We need the white side panel that sweeps back from the right of a bench microscope's column, behind the focus knob. 200 a year.

Datum: the column's front right edge at bench level; x outward, y back, z up. The column's side is the plane x = 0, up to z 295. It has four open key holes of 5 mm, at y 18.5 and z 116.5, 156.5, 196.5 and 236.5. A trim behind the panel offers only the cut edge of its 3 mm wall to fix it to, a strip about 2.5 to 6 mm wide along the panel's curved edge. The strip lies in a vertical plane. It leaves the column's side at y 5.5 and runs back and outward at 37° to it. Measured along that plane from the column, the trim's edge lies at 175 mm for z 5, 148 for z 115, 124 for z 170, 87 for z 222 and 2 for z 295. The panel may stand up to 5 mm in front of the plane. Behind it the space is free as far as the column.

The focus knob is 64.5 mm in diameter, its axis at y -17, z 75, and it spans x 5.5 to 52. Fingers need at least 20 mm behind it. Expect a hand's push, room temperature and alcohol wipes.

The panel is about 290 mm high and 177 mm wide, curved along its edge, and it has to make room for a hand. I mould it in ABS and paint it. One tool gives the hollow and a smooth face together, with no joint for dirt.

The wall is 3 mm throughout. A flat panel would run through the space behind the knob, so I sink a hollow there, from about z 21 to 153. Its own wall runs in to the column, whose painted side becomes the floor; that saves a deep closed pocket in the tool. The column's lowest key hole, at z 116.5, stays open in that floor: it needs a 5 mm plug, or dirt and alcohol get into the column. The hollow widens outward and leaves about 23 mm behind the knob at axis height.

Behind the hollow's rim a 3 mm fillet eases the corner where wall and panel meet. The front edge would taper to a feather against the column, so I cut it back to a narrow land. The panel has no screws: its flat back is bonded to the edge of the trim's wall. A hand's push presses it onto that edge and the column.

The model, in CadQuery:

```python
"""Right flank.

The result lies in its own frame: x runs back and outward along the face, y up, z out of the face.
Its origin is the brief's datum moved 0.5 back. HALF and COLUMN_FRONT count from
the bench under the objective, where that datum is (67, 220, 0). The wing rows hold height, reach along
the face from the result's origin, and the trim's half width at the rear, which is not used here.
The left flank is built first and mirrored at the end.
"""

import cadquery as cq

HALF = 67
BASE_BOTTOM = 5
COLUMN_FRONT = 220
COLUMN_TOP = 295
FLANK_ANGLE = 37
FLANK_WALL = 3
SCOOP_FILLET = 3
FLANK = (
    cq.Location((-HALF, COLUMN_FRONT + 0.5, 0))
    * cq.Location((0, 0, 0), (0, 0, 1), FLANK_ANGLE)
    * cq.Location(cq.Plane((0, 0, 0), (0, -1, 0), (-1, 0, 0)))
)
WING_LOW = [(5, 179, 175), (60, 168.5, 162), (115, 152.5, 141), (170, 128.5, 109), (222, 91.5, 69.5)]
WING_HIGH = [WING_LOW[-1], (247, 66, 69.5), (271, 38, 69.5), (COLUMN_TOP, 6.5, 69.5)]
SCOOP = [(-6, 158), (21, 135), (36, 107), (42, 74), (35, 46), (18, 27), (-6, 21)]  # behind the column's front, height
KNOB_Z = 75


def scoop(grown):
    """The hollow for the hand behind a focus knob; it widens outward."""
    sections = []
    for x, spread in ((-HALF + 2, 0.88), (-HALF - 45, 1.12)):
        spots = [cq.Vector(COLUMN_FRONT + y * spread, z, 0) for y, z in SCOOP]
        params = [0.0]
        for a, b in zip(spots, spots[1:]):
            params.append(params[-1] + (b - a).Length)
        curve = cq.Edge.makeSpline(spots, parameters=params)
        rim = []
        for spot, param in zip(spots, params):
            tangent = curve.tangentAt(param, mode="parameter")
            rim.append((spot.x - tangent.y * grown, spot.y + tangent.x * grown))
        sections.append(cq.Workplane("YZ", origin=(x, 0, 0)).spline(rim).close().val())
    return cq.Solid.makeLoft(sections, True)


def flank_shell():
    """The left flank in its own frame, its face on z = 0."""
    stand = FLANK.inverse
    flank = (
        cq.Workplane("XY")
        .spline([(-reach, z) for z, reach, _ in WING_LOW])
        .spline([(-reach, z) for z, reach, _ in WING_HIGH])
        .lineTo(1, COLUMN_TOP)
        .lineTo(1, BASE_BOTTOM)
        .close()
        .extrude(-FLANK_WALL)
        .union(cq.Workplane(obj=scoop(FLANK_WALL).moved(stand)))
    )
    flank = (
        flank.faces("|Z")
        .faces("<Z")
        .edges(cq.selectors.NearestToPointSelector((-max(SCOOP)[0], KNOB_Z, -FLANK_WALL)))
        .fillet(SCOOP_FILLET)
    )

    # trim to the flank's face and to the column's side
    outside = cq.Workplane("XY").rect(1000, 1000).extrude(200)
    column = cq.Workplane("YZ", origin=(-HALF, 0, 0)).rect(1000, 1000).extrude(100)
    flank = flank.cut(outside).cut(cq.Workplane(obj=column.val().moved(stand)))

    # a land in place of a feather edge
    land = cq.Workplane("XY", origin=(-2, 0, -10)).box(7, COLUMN_TOP, 10, centered=False)
    return flank.cut(land).cut(cq.Workplane(obj=scoop(0).moved(stand)))


result = flank_shell().mirror("YZ")
```
